A quadcopter's battery is strapped on top of a flat metal plate. Something must lie between them, so that the pack neither slides nor rubs on screw heads.

Datum: the aircraft's centre, x sideways, y to the rear, in mm.

- The plate is 32 wide. Three windows in it, each 17 × 17, are centred on x = 0 at y = 3.5, 24 and 44.5. At y = 16 each side edge has a notch, 2.25 deep and 9 wide at its mouth.
- Button heads, 5.7 across and 1.65 high, stand on it at (±11, −69), (±13, −38), (±13, 38) and (±11, 67).
- The front of the plate, ahead of y = −20, is kept free for an action camera.
- The 180 g pack presses down with up to 18 N, and the strap pulls it tighter.
- The part stays on the plate when the battery is changed, many times a day.
- Outdoor use, dust, up to 35 °C.

Yearly need: 400.

Grip and cushioning both point to rubber. The sheet is 3 mm thick, so the battery rides 1.35 mm above the 1.65 mm screw heads. The pressure is low: the plate's windows leave about 1,130 mm² of the pad on metal, and 18 N on that is 16 kPa. A strap pulled to 50 N presses with both its sides, so it adds 100 N and brings this to about 104 kPa. Rubber with a modulus of 3 MPa then gives by only 0.1 mm.

It is laser-cut from flat sheet, which needs no die, and is glued to the plate.

The pad is 30.5 mm wide, just inside the plate's edges. It runs from y = −19 to 63.5, which leaves the front free and stays 1.6 mm from the rear screw heads. The heads at y = 38 fall inside that length, so a round-ended notch 6.4 mm wide is cut in from each side there, with at least 0.35 mm round the head. Two more pairs of these notches lie at y = 3 and y = 16, the second over the notches in the plate's edges, and both ends are hollowed by an arc. The corners at the notches' mouths are rounded by 1.5 mm.

The model, in CadQuery:

```python
"""Battery pad."""

import cadquery as cq

PAD_T = 3
MID_POST = (13, 38)
PAD_W, PAD_FRONT, PAD_REAR, PAD_FRONT_BITE, PAD_REAR_BITE = 30.5, -19, 65, 11, 8
PAD_NOTCHES, PAD_NOTCH_X, PAD_NOTCH_W = (3, 16, MID_POST[1]), 12.8, 6.4

horn = PAD_W / 2 - 1.5
outline = (
    cq.Workplane("XY")
    .moveTo(horn, PAD_FRONT)
    .lineTo(PAD_W / 2, PAD_FRONT)
    .lineTo(PAD_W / 2, PAD_REAR - 1.5)
    .lineTo(horn, PAD_REAR - 1.5)
    .threePointArc((0, PAD_REAR - PAD_REAR_BITE), (-horn, PAD_REAR - 1.5))
    .lineTo(-PAD_W / 2, PAD_REAR - 1.5)
    .lineTo(-PAD_W / 2, PAD_FRONT)
    .lineTo(-horn, PAD_FRONT)
    .threePointArc((0, PAD_FRONT + PAD_FRONT_BITE), (horn, PAD_FRONT))
    .close()
)
notches = (
    cq.Workplane("XY")
    .pushPoints([(s * (PAD_NOTCH_X + PAD_NOTCH_W), y) for y in PAD_NOTCHES for s in (-1, 1)])
    .slot2D(3 * PAD_NOTCH_W, PAD_NOTCH_W)
    .extrude(PAD_T)
)
pad = (
    outline.extrude(PAD_T)
    .cut(notches)
    .edges("|Z")
    .filter(lambda e: abs(abs(e.Center().x) - PAD_W / 2) < 0.01 and PAD_FRONT + 2 < e.Center().y < PAD_REAR - 2)
    .fillet(1.5)
)

result = pad
```
